Design a socket contact for mains pins. It serves every pole of ten C13 outlets and one surge socket, 33 to a unit, so 660,000 a year.

Datum: centre of the back of its base, z forward along the pin. Pins are 2 mm thick in y and up to 4 wide in x. They enter through a slot at z 18.6, and their tips stop at z 6.6, or 3.6 for earth.

The chamber is 7.5 (x) by 5.8 (y). At its back a rebate, 10.6 by 3.4 and 0.7 deep, clamps whatever lies in it. A slot of 1.2 x 5.2 leads backward at x 4.65. A 2 mm copper wire runs along x at y 0, z -8.5, and must be joined there.

It carries 10 A continuously. A plug with three contacts should need 10 to 50 N to pull out. Pins may enter slightly askew. Dry rooms, up to 40 °C.

Grip and current both come from one strip of half-hard brass C260, 0.7 mm thick. It is cut and bent in a progressive die, closed on a multi-slide, then tinned for soldering.

Two leaves, 7 mm wide and 12 long, lean in to a gap of 1.1 mm. A 2 mm pin opens each by 0.45 mm. Allowing for the base turning too, each presses with about 10 to 11 N, at 11 x 12 / 0.57 = 230 MPa, well within the strip's elastic range. Six leaves then hold a plug with 11 to 42 N at friction of 0.17 to 0.63; grease would bring it below 10. The tips flare 25 degrees to catch an askew pin.

The base runs out into a 3 mm wide tab on each side, which the rebate clamps. One tab turns back as the tail, 4.8 mm wide, with a 2.3 mm eye that leaves room for solder round the wire. The 3 x 0.7 mm neck carries 4.8 A/mm² over a few millimetres.

The part in CadQuery (millimetres):

```python
"""Contact."""

from math import asin, cos, radians, sin
import cadquery as cq

STRIP_T, STRIP_BEND, TAIL_BEND = 0.7, 0.6, 0.75
LEAF_W, LEAF_ROOT, LEAF_L, THROAT, FLARE_L, FLARE = 7, 2.6, 12, 1.05, 1.7, 25  # each leaf grips the 2 mm pin with 11 N
LEAF_LEAN = asin((LEAF_ROOT - (THROAT + STRIP_T) / 2) / LEAF_L)
NECK_W, TAB_X, TAIL_X, TAIL_W, TAIL_R, TAIL_START, TAIL_EYE = 3, 4.4, 4.65, 4.8, 1.5, 1.4, 8.5
BUS_HOLE = 2.3


def bent_strip(plane, points, thickness, radius):
    """Section of a bent strip, from the corners of its centre line and its inner radius."""
    points = [cq.Vector(*p) for p in points]
    half = thickness / 2
    first = (points[1] - points[0]).normalized()
    start = points[0] + cq.Vector(-first.y, first.x) * half
    section = cq.Workplane(plane).moveTo(start.x, start.y)

    # Up the left side of the centre line, then back along the other side
    for path in (points, points[::-1]):
        runs = [(b - a).normalized() for a, b in zip(path, path[1:])]
        left = [cq.Vector(-u.y, u.x) for u in runs]
        for corner, u, v, m, n in zip(path[1:-1], runs, runs[1:], left, left[1:]):
            mitre = corner + (m + n) * (half / (1 + m.dot(n)))
            bend = radius if m.dot(v) > 0 else radius + thickness
            setback = bend * (m - n).Length / (m + n).Length
            a, b = mitre - u * setback, mitre + v * setback
            section = section.lineTo(a.x, a.y).tangentArcPoint((b.x, b.y), relative=False)
        for end in (path[-1] + left[-1] * half, path[-1] - left[-1] * half):
            section = section.lineTo(end.x, end.y)
    return section.close()


# Two leaves on a base, which the plug's pin spreads, and a tail with an eye for the bus
root = cq.Vector(LEAF_ROOT, STRIP_T / 2)
throat = root + cq.Vector(-sin(LEAF_LEAN), cos(LEAF_LEAN)) * LEAF_L
tip = throat + cq.Vector(sin(radians(FLARE)), cos(radians(FLARE))) * FLARE_L
leaves = bent_strip(
    "YZ",
    [(-p.x, p.y) for p in (tip, throat, root)] + [(p.x, p.y) for p in (root, throat, tip)],
    STRIP_T,
    STRIP_BEND,
).extrude(LEAF_W / 2, both=True)

neck = bent_strip(
    "XZ",
    [(-TAB_X, STRIP_T / 2), (TAIL_X, STRIP_T / 2), (TAIL_X, -TAIL_START)],
    STRIP_T,
    TAIL_BEND,
).extrude(NECK_W / 2, both=True)

tail_l = TAIL_EYE + TAIL_W / 2 - TAIL_START
tail = (
    cq.Workplane("YZ", origin=(TAIL_X, 0, 0))
    .moveTo(0, -TAIL_START - tail_l / 2)
    .rect(TAIL_W, tail_l)
    .extrude(STRIP_T / 2, both=True)
    .edges("|X and <Z")
    .fillet(TAIL_R)
    .moveTo(0, -TAIL_EYE)
    .circle(BUS_HOLE / 2)
    .cutThruAll()
)

result = leaves.union(neck).union(tail)
```
